Battery contact for the minus end of one AA cell in a toy, 100,000 a year. It carries 0.6 A, and 2 A for moments.

Take the inside of the trough's end wall as zero and the cell's axis as centre. The trough is 14.7 mm wide and its floor lies 7.15 mm below the axis. Two corner blocks on the floor, 4 mm high and wide, leave a 1 mm slot in front of the wall. The contact drops into that slot from above and must stay there by itself.

The cell's end stands 2.7 to 4.0 mm from the wall, depending on the cell. While it is being tipped in, it comes as near as about 1 mm. The wall is 1.35 mm thick and has a slot for the connection, 1.4 mm wide, 1.3 mm off the axis and open to the top. The slot's floor is 0.6 mm above the axis. Outside, a child twists on a bare lead.

Spring, mounting and terminal can all be one piece of wire, so there is no joint to fail. I use hard-drawn 304, 0.7 mm thick and nickel finished, coiled and bent on a wire former.

The coil widens from a radius of 1.5 mm to 4.9 mm in half turns. Each turn clears the one inside it, so they nest and the spring can press almost flat. It stops at about 0.9 mm from the wall, where the bend of the tail meets the edge of the wall's slot. That just suits a cell that comes to about 1 mm from the wall.

Free, it stands 4.7 mm from the wall. The shortest cell presses it by 0.7 mm and the longest by 2.0 mm. At an estimated 3 N/mm that is 2 to 6 N, still to be tested.

The base runs out into a square frame, 14.55 mm wide at its foot, that fills the trough and stands behind the corner blocks. The tail leaves through the wall's slot and ends in an eye of 1.6 mm radius for the lead.

With upright legs the contact would not stay in by itself. Such a frame is 0.15 mm narrower than the trough and its wire has 0.3 mm of play in the slot, so with the cell out it could drop out when the toy is turned over. The frame's free leg therefore leans outward by 8°, to 15.5 mm across the frame at its tip, and springs against the sides of the trough. With its draft the trough is about 14.85 mm wide there, so the leg is pressed back by 0.65 mm. At an estimated 2 N/mm that is 1.3 N. With a friction of 0.2 at both sides it holds the contact with 0.5 N, over 100 times its weight of 0.35 g.

CAD program (FreeCAD, mm):

```python
"""Minus spring. Z points from the wall to the cell and Y up, with the cell's axis at x = y = 0; z = 0 is the middle of the base wire, 0.35 mm from the wall."""

import math
import FreeCAD as App
import Part
from FreeCAD import Vector

END_PLAY = 0.15
TROUGH_X = (-22.2, 31.7)
TROUGH_W = 14.7
CELL_D = 14.3
CELL_L = 50.3
WIRE_D = 0.7
WIRE_EYE_R = 1.6
EYE_ANGLE = 290
WIRE_BEND_R = 1.3
CONE_COILS = (1.5, 2.4, 2.9, 3.4, 3.9)  # radii of the half turns
BASE_COIL = 4.9
FRAME_LEG = 7  # the wire ends in a square frame that fills the trough
FRAME_SPLAY = 8  # degrees by which its free leg leans out, to grip the sides of the trough
TAIL_RISE = 1.3  # over the axis of the cell
TAIL_OUT = 4.3
MINUS_PRESS = 1.8  # a cell of length CELL_L presses the coil by so much, with an estimated 5.3 N (2 N for the shortest cell); 2 mm of travel remain for tipping it in
CELL_X = TROUGH_X[1] - WIRE_D - CELL_L
MINUS_RISE = CELL_X - TROUGH_X[0] - WIRE_D + MINUS_PRESS


def terminal_moves(rise):
    """An eye for the lead, a tail along +Z, half turns that widen and fall back by rise, and a frame that stands in the trough."""
    tilt = math.degrees(math.asin(rise / (2 * sum(CONE_COILS))))
    tilts = [tilt] * len(CONE_COILS) + [0]
    moves = [("BEND", EYE_ANGLE, WIRE_EYE_R), ("FEED", TAIL_OUT + rise - WIRE_BEND_R), ("TURN", 90), ("BEND", 90, WIRE_BEND_R), ("TURN", tilt - 90)]
    height = TAIL_RISE
    for k, (r, slant) in enumerate(zip(CONE_COILS + (BASE_COIL,), tilts)):
        moves += [("TURN", tilts[k - 1] + slant)] * bool(k) + [("BEND", 180, r)]
        height -= (-1) ** k * 2 * r * math.cos(math.radians(slant))
    half, corner = (TROUGH_W - WIRE_D - END_PLAY) / 2, ("BEND", 90, WIRE_BEND_R)
    drop = height - half + (CELL_D - WIRE_D) / 2 - WIRE_BEND_R
    return moves + [("BEND", 90, half), ("FEED", drop), corner, ("FEED", 2 * (half - WIRE_BEND_R)), ("BEND", 90 - FRAME_SPLAY, WIRE_BEND_R), ("FEED", FRAME_LEG)]


def terminal_start():
    """Where the wire begins, its heading and the side of its first bend; the base coils lie on z = 0, about the origin."""
    eye = Vector(-WIRE_BEND_R, TAIL_RISE - WIRE_EYE_R, -TAIL_OUT)
    turn = App.Rotation(Vector(1, 0, 0), -EYE_ANGLE)
    way, toward = [turn.multVec(v) for v in (Vector(0, 0, 1), Vector(0, -1, 0))]
    return eye - toward * WIRE_EYE_R, way, toward


rise = MINUS_RISE

point, way, toward = terminal_start()
section = Part.Wire(Part.Circle(point, way, WIRE_D / 2).toShape())
path = []
for kind, amount, *radius in terminal_moves(rise):
    if kind == "FEED":
        end = point + way * amount
        path.append(Part.LineSegment(point, end).toShape())
        point = end
    elif kind == "TURN":
        toward = App.Rotation(way, amount).multVec(toward)
    else:
        centre, normal = point + toward * radius[0], way.cross(toward)
        middle = App.Rotation(normal, amount / 2).multVec(toward)
        bend = App.Rotation(normal, amount)
        way, toward = bend.multVec(way), bend.multVec(toward)
        end = centre - toward * radius[0]
        path.append(Part.Arc(point, centre - middle * radius[0], end).toShape())
        point = end

result = Part.Wire(path).makePipeShell([section], True, False)
Part.show(result)
```
